A mix pump sits inside a tank and its belt pulley outside. This part carries the pump's shaft between them.

Datum: wet face of the tank's 4 mm stainless rear plate, y = 0, positive outward, on the shaft's axis.

- The plate has a 25.2 mm hole; the joint must be tight and permanent.
- The 12 mm shaft turns in two bought flanged bushes: 16 outside, 20 long overall, with a 20 × 2 flange. One faces the tank, with its flange flush with the wet face. The other faces the pulley.
- The pulley's hub starts at y = 102, and the shaft needs 0.2 end play.
- The belt pulls sideways with up to 200 N at y = 120.
- About 260 rpm; cold, damp, washed with cleaner.
- Two in each machine, 600 a year.

Both bushes should sit in one piece, or the shaft will bind. So the support is a single tube, welded into the tank's plate. Stainless 304 matches the plate.

I start from 25 × 5 tube, which fits the 25.2 hole, saw it 1 mm too long, then face both ends to length in the lathe and bore them to 16 for the bushes. A saw cut alone is too rough for 0.2 of play. The seats are 22 deep, 4 more than the bush behind its flange, so the flange always lands first. Between them the tube keeps its 15 mm bore, clear of the shaft.

The length follows from the ends: 102 to the hub, less 0.2 of play and two 2 mm flanges, gives 97.8.

The belt bends the tube most at the weld, 116 mm away: 200 × 116 = 23 N m. The bored section there has 1,280 mm³, so the stress is 18 MPa.

The part in CadQuery (millimetres):

```python
"""Pump support.

z = 0 is the tube's tank end, 2 outside the plate's wet face (y = 2 in the brief); z points to the pulley.
TANK_Y and PUMP_PULLEY_Y are places in the whole machine, where the wet face lies at 450.
"""

import cadquery as cq

PLAY = 0.2
BUSH_T = 2
TANK_Y = (50, 450)
PUMP_PULLEY_Y = 552

SUPPORT_L = PUMP_PULLEY_Y - TANK_Y[1] - PLAY - 2 * BUSH_T
length = SUPPORT_L

result = (
    cq.Workplane("XY")
    .circle(12.5)
    .circle(7.5)
    .extrude(length)
    .faces(">Z")
    .workplane()
    .circle(8)
    .cutBlind(-22)
    .faces("<Z")
    .workplane()
    .circle(8)
    .cutBlind(-22)
)
```
